- Spring contact between a circuit board and a battery pack that slides in below it, in a toy quadcopter.
- Datum: the end of the contact's solder foot, on the board's underside. x runs the way the pack travels as it goes in; depth is measured down from the board.
- Pack's gold pad: depth 4.65 mm, touched at x 10.7 mm when the pack is home.
- The pack slides in along +x and out along -x, and must not catch either way.
- A second contact sits beside this one, 5.2 mm away centre to centre.
- Room along x: 15 mm.
- Current: about 4.4 A in a hover, 8.5 A at worst.
- Force: 1 N at least, under motor vibration.
- 400,000 a year.

The contact must carry 8.5 A and still be a spring, so I take phosphor bronze strip, 3.0 x 0.25 mm. At this volume a progressive die makes it, and gold plating keeps the light contact force dependable. Two neighbours leave 2.2 mm between them.

A flat foot, 3 mm long, is soldered to the board. From there the leaf slopes down at 32° to a rounded knee, 4.67 mm deep at x 10.7, and then turns back up by 35°. The long slope meets the incoming pack, and the short one lets it leave without catching. Bends have a 1 mm inside radius.

This is the shape with the pack home. The die must bend the leaf about 7° further, for an estimated 2 N, to be tested. At the first bend that gives 2 N x 7.7 mm / 0.031 mm³ = 500 MPa, which calls for spring temper.

CAD program (CadQuery, mm):

```python
"""Battery contact, drawn upside down: z is the depth below the board. A leaf: its foot lies on z = 0, and it rises along +x to a knee that bears on the pack's pad."""

import math
import cadquery as cq

CONTACT_W = 3.0
CONTACT_T = 0.25
CONTACT_BEND_R = 1.0
CONTACT_RUNS = (3.0, 7.7, 1.3)
CONTACT_BENDS = (32, -67)


def chord(heading, bend):
    """The step across a bend, with the leaf's thickness on the left of the way."""
    radius = CONTACT_BEND_R + (CONTACT_T if bend > 0 else 0)
    length = 2 * radius * math.sin(math.radians(abs(bend) / 2))
    direction = math.radians(heading + bend / 2)
    return length * math.cos(direction), length * math.sin(direction)


# out along one face of the leaf, across its tip, and back along the other
profile, heading = cq.Workplane("XZ"), 0
for run, bend in zip(CONTACT_RUNS, CONTACT_BENDS):
    profile = profile.polarLine(run, heading).tangentArcPoint(chord(heading, bend))
    heading += bend
profile = profile.polarLine(CONTACT_RUNS[-1], heading).polarLine(CONTACT_T, heading + 90)
heading += 180
for run, bend in zip(CONTACT_RUNS[:0:-1], CONTACT_BENDS[::-1]):
    profile = profile.polarLine(run, heading).tangentArcPoint(chord(heading, -bend))
    heading -= bend
profile = profile.polarLine(CONTACT_RUNS[0], heading).close()

result = profile.extrude(CONTACT_W / 2, both=True)
```
